The last piece on a drone's propeller shaft holds the propeller hub in place and ends the shaft cleanly in the airstream. Distances are from the hub's rear face, along the axis.

- An M6 × 1 stud stands 8 mm out of the hub.
- The hub is 14 mm wide there, with an 8 mm bore round the stud.
- Pins elsewhere carry the drive torque. Thrust presses the hub forward, away from this part.
- Turns at up to 6,000 rpm and must not unbalance the shaft.
- Removed with a hand tool when blades or hub are changed.
- Rain, dust and sun, -10 to +40 °C.
- One for each aircraft, 20 a year.

Since it neither drives nor takes thrust, this is a nut with a smooth nose. One turned piece of 6061-T6 does both, and a round part cut on the lathe is balanced as made.

It is 14 mm in diameter, as wide as the hub, so it bears on a full ring round the 8 mm bore. The M6 thread is 10 mm deep for a stud of 8 mm, so the face clamps before the stud bottoms. The tapping hole runs 3 mm further.

Dry, this thread could work loose: each time the motor brakes the shaft, the nut tends to run on and undo itself. If it comes off, the hub can follow. So the nut is fitted with removable threadlocker, which still lets a hand tool undo it. Both threads are cleaned and given fresh threadlocker each time the nut is refitted. Stud and nut are aluminium, on which some threadlockers set slowly: use a grade made for it, and let it set for the time its maker gives before the next flight.

A hexagon would disturb the air. Instead, two opposite holes, 2.5 mm wide and 2.5 mm deep, take a pin spanner. They leave 1.5 mm of metal outside the thread and keep the balance. Behind a 10 mm cylinder the nose curves in to a 2 mm flat, for a length of 17 mm.

The model, in FreeCAD:

```python
"""Spinner."""

import math

import FreeCAD as App
import Part
from FreeCAD import Vector

STUD_D = 6
SPINNER_D, SPINNER_BODY, SPINNER_LENGTH, SPINNER_THREAD, SPANNER_HOLE = 14, 10, 17, 10, (2.5, 2.5)
SIDES = (1, -1)  # of the two opposite spanner holes


def spinner_nose():
    """Radius of the ogive, and the point (radius, z) at which it meets the tip's small flat."""
    rise, run = SPINNER_D / 2 - 1, SPINNER_LENGTH - SPINNER_BODY
    return (rise ** 2 + run ** 2) / (2 * rise), (1, SPINNER_LENGTH)


radius, tip = spinner_nose()
r = SPINNER_D / 2
tip_point = Vector(tip[0], 0, tip[1])
shoulder = Vector(r, 0, SPINNER_BODY)

# The ogive leaves the body tangentially, so its centre is level with the shoulder
a = math.radians(45)
on_ogive = Vector(r - radius + radius * math.cos(a), 0, SPINNER_BODY + radius * math.sin(a))

outline = Part.makePolygon([
    tip_point,
    Vector(0, 0, SPINNER_LENGTH),
    Vector(0, 0, 0),
    Vector(r - 0.3, 0, 0),
    Vector(r, 0, 0.3),
    shoulder,
])
ogive = Part.Arc(shoulder, on_ogive, tip_point).toShape()
profile = Part.Face(Part.Wire(outline.Edges + [ogive]))
spinner = profile.revolve(Vector(0, 0, 0), Vector(0, 0, 1), 360)

# M6, fitted with removable threadlocker
spinner = spinner.cut(Part.makeCylinder(STUD_D / 2, SPINNER_THREAD))
spinner = spinner.cut(Part.makeCylinder((STUD_D - 1) / 2, SPINNER_THREAD + 3))

for way in SIDES:
    # for a pin spanner, from the hole's floor out past the body
    floor = Vector(way * (r - SPANNER_HOLE[1]), 0, SPINNER_BODY / 2)
    spinner = spinner.cut(Part.makeCylinder(SPANNER_HOLE[0] / 2, SPANNER_HOLE[1] + 1, floor, Vector(way, 0, 0)))

result = spinner.removeSplitter()
Part.show(result)
```
